On a serving robot's left forearm, this piece supports one side of a removable tray and carries a touch key below it. Take the rear of two 12 mm posts with M5 threads as datum, x outward and y forward: the front post is at y 100, the flat tray, whose side ends at x 68, has 5 mm studs pointing down at x 46, y 0 and 128, each held under the plate by a nut on a 20 mm washer, and the key hangs from two 2.9 mm tapping screws at x 74, y 30 and 70, its outer face at x 85. The tray lies flat on top, needs 3 mm of float each way, and must slide 8 mm forward before it is lifted; a guest may lean on its rim with 200 N at x 0, y 252. It gets washed down often, and the yearly need is 300.

A flat plate joins posts, tray and key at one level. It is 4.76 mm aluminium, anodised for washing.

The lean sizes it. The plate reaches forward to y 150, so the load acts 102 mm beyond its edge. The rear stud holds the tray down with 200 × 102 / 150 = 136 N, and the edge takes 336 N. At the front post, 50 mm back, that is 17 N m on 87 mm of net width, or about 51 MPa.

The post screws are countersunk, with 11.6 mm mouths, so the tray lies flat over them. The studs pass through slots 11 mm wide and 8 mm between centres, which give the 3 mm of float and the forward slide. Two 3.4 mm holes take the key's screws, whose heads stand on the plate 3.2 mm outside the tray's side, just beyond its float.

The outer edge lies flush with the key at x 85 and steps in to x 62 behind it. Outline and slots are laser cut; the holes are drilled and countersunk in a jig. Left as cut, the outline would be sharp 17 mm outside the tray, beside a key that people touch, so it is broken by 0.5 mm round both faces before anodising. The slots are only deburred, since the washers bear on their edges.

CAD program (CadQuery, mm):

```python
"""Key plate. The posts stand on x = 0, the rear one at y = -150; y runs backward, and the underside lies at z = 0.

The x constants are measured from the robot's middle, ARM_X further in.
"""

import cadquery as cq

SIDES = (1, -1)  # rear, front screw of the key
CLEAR = {3: 3.4, 4: 4.5, 5: 5.5, 6: 6.6, 8: 9}  # ISO 273 clearance holes
THICK = 4.76
EDGE_CHAMFER = 0.5  # round both faces: hands reach the edge beside the key
ARM_X = 170
PALM_YS, PALM_SINK = (-150, -250), 11.6  # the key plates' countersunk screws
STUD_X = 216
STUD_YS = (-150, -278)
STUD_SLOT_W, STUD_SLIDE = 11, 8  # the tray floats 3 mm each way, and slides 8 mm forward before it is lifted
KEY = (68, 76, 3)  # along the arm, high, corner radius
KEY_X, KEY_Y = 255, -200  # middle of the outer face
KEY_CASE_T = 18
KEY_FACE_T = 2
KEY_SCREW_PITCH = 40
KEY_PLATE_X, KEY_PLATE_YS = 156, (-300, -134)


def key_screws():
    return [(KEY_X - KEY_FACE_T - KEY_CASE_T / 2, KEY_Y + s * KEY_SCREW_PITCH / 2) for s in SIDES]


side = 1  # left arm; -1 gives the right arm's plate

front, back = KEY_PLATE_YS
step_x, step_y = STUD_X + 16, KEY_Y + KEY[0] / 2
plate = (
    cq.Workplane("XY", origin=(-ARM_X, 0, 0))
    .polyline([(KEY_PLATE_X, front), (KEY_X, front), (KEY_X, step_y), (step_x, step_y), (step_x, back), (KEY_PLATE_X, back)])
    .close()
    .extrude(THICK)
    .edges("|Z")
    .fillet(3)
    .faces("|Z")
    .edges()
    .chamfer(EDGE_CHAMFER)
    .faces(">Z")
    .workplane(origin=(-ARM_X, 0, THICK))
    .pushPoints([(STUD_X, y - STUD_SLIDE / 2) for y in STUD_YS])
    .slot2D(STUD_SLIDE + STUD_SLOT_W, STUD_SLOT_W, 90)
    .cutThruAll()
    .pushPoints(key_screws())
    .hole(CLEAR[3])
    .faces(">Z")
    .workplane(origin=(0, 0, THICK))
    .pushPoints([(0, y) for y in PALM_YS])
    .cskHole(CLEAR[5], PALM_SINK, 90)
)
if side < 0:
    plate = plate.mirror("YZ")

result = plate
```
